A circuit breaker rolls out of its frame on two rails, which reach forward from a fixing deep in the frame. This part hangs each rail from the frame's top. Sizes count from the frame's centre plane, front face and floor.

- Rail: flat top flange at height 382, from 220 to 238 out, with an M5 thread 231 out and 133 behind the front.
- Frame: the top side member's inner face is 286 out, from height 698 to 726.
- A racking lever, up to 240 out, swings back past the thread.
- Load: the breaker is estimated at 50 kg, so 245 N a rail. Drawn out, its weight acts 5 behind the front. With the rail taken as hinged at 372, the stay carries 245 x 367 / 239 = 380 N. A hand on the lever adds to this, with up to 50 N m.
- The rail must come off for service; the frame side may be permanent.
- 1000 a year, left and right.

The stay is a hanger between a horizontal flange and an upright face 55 further out and over 300 higher. A strip of S235, 25 x 4, laser cut and folded twice, joins them.

The foot lies flat on the rail and has a 5.5 hole for an M5 screw, so the rail can be taken off. At 250 out, clear of the racking lever, the strip leans outward by 8° up to a knee at height 630. Above the knee it stands upright against the frame's side member and laps it by 24, where it is welded.

The foot bend works hardest, because the screw pulls 19 to one side of the strip: 380 N x 19 mm / 66.7 mm³ = 108 MPa, against a yield of 235. The lever's 50 N m adds 50 000 N mm / 239 mm = 209 N or more, and 589 N x 19 mm / 66.7 mm³ = 168 MPa. A strip 3 thick would bear the breaker alone, but with the lever it would yield at the foot bend: 589 N x 19 mm / 37.5 mm³ = 298 MPa. What the lever adds in use is still to be tested.

The hole is in the middle of the width, so the same piece turned round serves the other side.

The part in build123d (millimetres):

```python
"""Rail stay, as it stands on the right. The origin is the middle of the hole, on the foot's underside; x points outward, y to the back and z up."""

import math
from build123d import *

SIDES = (-1, 1)
CLEAR = {3: 3.4, 4: 4.5, 5: 5.5, 6: 6.6, 8: 9, 10: 11, 12: 13.5}  # clearance holes
WIDTH = 580
HEIGHT = 730
WALL = 4
INSIDE = WIDTH / 2 - WALL
LEVEL = 358  # height of the rails and of the breaker's middle
STAY_W = 25
STAY_T = 4  # at 3 the foot bend would yield under the racking lever
STAY_KNEE = 630
STAY_FOOT_X = 250
STAY_BOLT_X = 231
SIDE_X = 220
RAIL_H = 48


def polar(origin, radius, angle):
    return origin[0] + radius * math.cos(math.radians(angle)), origin[1] + radius * math.sin(math.radians(angle))


def heading(a, b):
    return math.degrees(math.atan2(b[1] - a[1], b[0] - a[0]))


def seen_from(origin, *points):
    return [(p[0] - origin[0], p[1] - origin[1], *p[2:]) for p in points]


O = (0, 0)


def outline(*corners):
    """A polygon; a third number rounds that corner."""
    stations = []
    for k, corner in enumerate(corners):
        here = Vector(*corner[:2])
        if len(corner) == 2:
            stations.append([here])
            continue
        a, b = ((Vector(*corners[n % len(corners)][:2]) - here).normalized() for n in (k - 1, k + 1))
        half, r = math.radians(a.get_angle(b)) / 2, corner[2]
        stations.append([here + a * (r / math.tan(half)), here + (a + b).normalized() * (r / math.sin(half) - r), here + b * (r / math.tan(half))])
    edges = []
    for this, following in zip(stations, stations[1:] + stations[:1]):
        if len(this) == 3:
            edges.append(Edge.make_three_point_arc(*this))
        if (this[-1] - following[0]).length > 1e-6:
            edges.append(Edge.make_line(this[-1], following[0]))
    face = Face(Wire(edges))
    return face if face.normal_at().Z > 0 else outline(*corners[::-1])


def disc(d, at=O):
    return Face(Wire.make_circle(d / 2, Plane((*at, 0))))


def bent(t, r, *path):
    """The section of sheet t thick along a middle line, with inside radius r."""
    ways = [heading(a, b) for a, b in zip(path, path[1:])]
    skins = []
    for side in SIDES:
        skin = [polar(path[0], side * t / 2, ways[0] + 90)]
        for corner, before, after in zip(path[1:], ways, ways[1:]):
            turn = (after - before + 180) % 360 - 180
            skin.append((*polar(corner, side * t / 2 / math.cos(math.radians(turn / 2)), before + turn / 2 + 90), r if turn * side > 0 else r + t))
        skins.append(skin + [polar(path[-1], side * t / 2, ways[-1] + 90)])
    return outline(*skins[0], *skins[1][::-1])


def pad(across, start, end, *sketches, taper=0, mode=Mode.ADD):
    """Extrudes sketches from start to end; with a taper they narrow toward the end."""
    plane, sense = {"x": (Plane.YZ, 1), "y": (Plane.XZ, -1), "z": (Plane.XY, 1)}[across]
    plane, amount = plane.offset(sense * start), sense * (end - start)
    if not taper:
        return extrude([plane * s for s in sketches], amount, dir=plane.z_dir, mode=mode)
    drafted = [extrude(s, abs(amount), taper=taper, mode=Mode.PRIVATE) for s in sketches]
    return add([plane * (s if amount > 0 else s.mirror(Plane.XY)) for s in drafted], mode=mode)


def cut(across, start, end, *sketches, taper=0):
    pad(across, start, end, *sketches, taper=taper, mode=Mode.SUBTRACT)


def drill(across, start, end, d, *centres):
    cut(across, start, end, *[disc(d, at) for at in centres])


foot, top = LEVEL + RAIL_H / 2, INSIDE - STAY_T / 2
with BuildPart() as stay:
    path = seen_from((STAY_BOLT_X, foot), (SIDE_X + 2, foot + STAY_T / 2), (STAY_FOOT_X, foot + STAY_T / 2), (top, STAY_KNEE), (top, HEIGHT - 8))
    pad("y", -STAY_W / 2, STAY_W / 2, bent(STAY_T, STAY_T, *path))
    drill("z", 0, STAY_T, CLEAR[5], O)

result = stay.part
```
